Behind the screen of a serving robot stand two uprights. This part ties them together and holds the plastic cover at their back.

Datum: the middle between the uprights, on their rear faces; x runs across.
- Uprights: 12.7 mm thick, 240 mm over their outer faces, each with an M4 thread at x ±113.65.
- The cover's inner face lies 9.5 mm behind the uprights and must rest on the part. Two M4 screws hold it from behind at x ±60. Its openings for the shelf brackets, from 98 to 126 mm either side of the middle, leave the part's ends uncovered.
- Nothing may stand out into the cover.
- A shelf flange passes 20 mm above the centre line.
- Load: 100 N pulling on the cover, shared by its two screws.
- 40 a year, for indoor use.

The gap of 9.5 mm matches a stock flat bar of 9.525 × 25.4 mm, so both wide faces stay as delivered. The bar is sawn to 239 mm, 1 mm less than the uprights measure, so its ends never stand proud.

- At x ±113.65, 4.5 mm holes take the screws into the uprights. Counterbores 8 mm wide and 4.5 mm deep sink the 4 mm heads, so that nothing stands out into the cover's openings there. The cover lies flat on the bar between the openings.
- At x ±60 the bar is tapped M4 right through. Aluminium this thick holds the thread, so no nuts are needed where nobody can reach.
- Half of 25.4 mm is 12.7 mm, well below the shelf flange.

Each cover screw pulls with 50 N, 53.65 mm from its upright: 2,680 N mm on a drilled section of 324 mm³ gives 8 MPa.

CAD program (FreeCAD, mm):

```python
"""Crossbar."""

import FreeCAD as App
import Part
from FreeCAD import Vector

CLEAR = {2: 2.4, 2.5: 2.9, 3: 3.4, 4: 4.5, 5: 5.5, 6: 6.6}
UPRIGHT = (12.7, 38.1)
MAST_HALF = 120
UPRIGHT_X = MAST_HALF - UPRIGHT[0] / 2
BAR = (239, 9.525, 25.4)
BAR_COUNTERBORE = 8
BAR_SINK = 4.5
LINER_SCREWS = 120
SIDES = (1, -1)
Y = Vector(0, 1, 0)


def hole(shape, places, d, depth):
    for at in places:
        shape = shape.cut(Part.makeCylinder(d / 2, depth, at, -Y))
    return shape


bar = Part.makeBox(*BAR, Vector(-BAR[0] / 2, 0, -BAR[2] / 2))
ends = [Vector(s * UPRIGHT_X, BAR[1], 0) for s in SIDES]
bar = hole(bar, ends, CLEAR[4], BAR[1])
bar = hole(bar, ends, BAR_COUNTERBORE, BAR_SINK)
bar = hole(bar, [Vector(s * LINER_SCREWS / 2, BAR[1], 0) for s in SIDES], 4, BAR[1])

result = bar
Part.show(result)
```
